- A ring on which a drone lands sinks and rises by 270 mm. Two lifters carry it; two of these pieces guide it. 240 a year.
- Datum: the ring's underside when it is up.
- The ring is a 3 mm sheet, fixed by one M6 screw from above.
- Guide: a polymer-lined plain bush, 16 mm bore, fixed in the deck. It runs from 335 to 405 mm below the datum.
- There is 350 mm free below the bush.
- Side load: up to 50 N, 64 mm above the datum, with the ring at any height.
- Rain and dust reach it. No grease.

With the ring up, the post's full diameter must still fill the whole bush, so it reaches 405 mm down, flush with the bush's lower end. A chamfer of 1 mm follows below that, which makes the post 406 mm long. With the ring down it stands 271 mm out below, inside the free 350.

A 16 mm shaft of 6061, bought hard anodised and 16 h8 (15.973 to 16.000 mm) over the film, is sawn to length, the lower end is chamfered, and the top is tapped M6, 15 mm deep. The surface is hard anodised, because a polymer liner that runs dry needs a hard, smooth partner and bare aluminium would wear. Plain bar anodised afterwards won't do: a film of 0.05 mm adds about 0.05 mm to the diameter, and the post could bind in the bush.

The worst case is the ring at the top, with one post taking all the side load: 50 N x (335 + 64) mm = 20 N m. A 16 mm bar has a section modulus of 402 mm³, so the stress is 50 MPa. Nothing is fixed to the lower end, but it has to enter the bush, and a sharp sawn edge can cut the liner. So that end has a chamfer of 1 mm at 45 degrees. The chamfer is bare aluminium, but once the post is in, it stays below the liner.

The model, in FreeCAD:

```python
"""Ring post."""

import FreeCAD as App
import Part
from FreeCAD import Vector

DECK_Z = 1625
DECK_T = 4
RING_Z = 2020
RING_POST_D = 16
RING_POST_CHAMFER = 1  # below the bush when the ring is up
GUIDE_BUSH = (28, 70, 6)
PITCH = {3: 0.5, 4: 0.7, 5: 0.8, 6: 1, 8: 1.25, 10: 1.5, 20: 2.5}


def drill(shape, places, d, depth):
    """Holes into the face under each place."""
    for place in places:
        shape = shape.cut(Part.makeCylinder(d / 2, depth + 0.5, place - Vector(0, 0, depth)))
    return shape


def tap(shape, places, size, depth):
    """Blind threads, drilled three pitches deeper."""
    shape = drill(shape, places, size, depth)
    return drill(shape, places, round(size - PITCH[size] + 0.01, 1), depth + 3 * PITCH[size])


def make_ring_post():
    """Slides through a bush in the deck."""
    length = RING_Z - DECK_Z + DECK_T + GUIDE_BUSH[2] + RING_POST_CHAMFER
    post = Part.makeCylinder(RING_POST_D / 2, length, Vector(0, 0, -length))
    bottom = [e for e in post.Edges if abs(e.CenterOfMass.z + length) < 0.01]
    post = post.makeChamfer(RING_POST_CHAMFER, bottom)  # spares the liner as the post enters
    return tap(post, [Vector(0, 0, 0)], 6, 15)


result = make_ring_post()
Part.show(result)
```
